- Takes the drive off a small brushless motor: 15 mN·m at stall, 19,800 rpm, frequent reversals.
- Shaft end: Ø1.2 with a flat 0.5 mm from the axis, 2.05 mm long, above a Ø1.5 shoulder. Heights are measured from that shoulder.
- Driven wheel: 46 teeth, module 0.3, 20°, shifted −0.5; centre distance 8.25 mm, heights 0.3 to 1.3 mm. The ratio is 46:9.
- It turns inside a fixed Ø4.3 mm bore, closed at height 2.25 mm.
- The motor is fitted from the far side, so the pinion is on the shaft before then and must not creep off.
- Warm grease; 5,000 a year.

Nine teeth on a 1.2 mm shaft leave little metal. With a shift of 0.5, just over the 8/17 that avoids undercutting, the root circle is 2.25 mm and the thinnest rim over the hole is 0.5 mm. A press fit would put that rim in constant tension. So the hole is a D, broached 0.01 mm clear all round: the flat drives, and retaining compound in the gap keeps the pinion on.

The tooth force is only 15 / 1.35 = 11 N, but each tooth meets the wheel 330 times a second at full speed. I use 16MnCr5, hardened after hobbing, for wear.

The pinion is 2.0 mm long and sits on the shaft's shoulder, which sets its height without a gauge. It overlaps the 1 mm wheel by 0.3 mm below and 0.7 mm above. Its 3.48 mm tips clear the bore by 0.4 mm.

The model, in FreeCAD:

```python
"""Motor pinion."""

import math
import FreeCAD as App
import Part
from FreeCAD import Vector

PRESSURE_ANGLE, SHIFT, TOPPING, BACKLASH = 20, 0.5, 0.2, 0.01
MODULE, TEETH = 0.3, 9


def polar(r, degrees):
    return Vector(r * math.cos(math.radians(degrees)), r * math.sin(math.radians(degrees)), 0)


tip_d = MODULE * (TEETH + 2 + 2 * (SHIFT - TOPPING))
root_d = MODULE * (TEETH - 2.5 + 2 * SHIFT)

MOTOR_END_D = 1.2
MOTOR_PINION_L = 2.0
TOOTH_CHAMFER = 0.1
MOTOR_FLAT_X, BOND_GAP = 0.5, 0.02  # the flat on the motor's shaft, from its axis


def half_tooth(r):
    """Half the angle that a tooth spans at a radius; the flank is radial below the base circle."""
    alpha = math.radians(PRESSURE_ANGLE)
    pitch_r = MODULE * TEETH / 2
    thickness = MODULE * (math.pi / 2 + 2 * SHIFT * math.tan(alpha)) - BACKLASH
    roll = math.acos(min(1, pitch_r * math.cos(alpha) / r))
    return math.degrees(thickness / (2 * pitch_r) + math.tan(alpha) - alpha - math.tan(roll) + roll)


def teeth_outline():
    """A spur gear with a tooth on +X."""
    root, tip, pitch = root_d / 2, tip_d / 2 + 0.01, 360 / TEETH
    start = MODULE * TEETH / 2 * math.cos(math.radians(PRESSURE_ANGLE))
    flank = [(r, half_tooth(r)) for r in (start, 0.6 * start + 0.4 * tip, tip)]
    foot = flank[0][1]
    edges = []
    for k in range(TEETH):
        a = k * pitch
        rising = [polar(r, a - half) for r, half in flank]
        falling = [polar(r, a + half) for r, half in reversed(flank)]
        edges += [
            Part.LineSegment(polar(root, a - foot), rising[0]).toShape(),
            Part.Arc(*rising).toShape(),
            Part.LineSegment(rising[-1], falling[0]).toShape(),
            Part.Arc(*falling).toShape(),
            Part.LineSegment(falling[-1], polar(root, a + foot)).toShape(),
            Part.LineSegment(polar(root, a + foot), polar(root, a + pitch - foot)).toShape(),
        ]
    return Part.Face(Part.Wire(edges))


def pinion():
    blank = Part.makeCylinder(tip_d / 2, MOTOR_PINION_L)
    rims = [e for e in blank.Edges if isinstance(e.Curve, Part.Circle)]
    blank = blank.makeChamfer(TOOTH_CHAMFER, rims)
    # the blank's seam lies in the gap between two teeth
    blank.rotate(Vector(0, 0, 0), Vector(0, 0, 1), 180 / TEETH)
    return blank.common(teeth_outline().extrude(Vector(0, 0, MOTOR_PINION_L)))


def d_hole():
    r = (MOTOR_END_D + BOND_GAP) / 2
    flat = Part.makeBox(r, 2 * r, MOTOR_PINION_L, Vector(MOTOR_FLAT_X + BOND_GAP / 2, -r, 0))
    return Part.makeCylinder(r, MOTOR_PINION_L).cut(flat)


result = pinion().cut(d_hole())
Part.show(result)
```
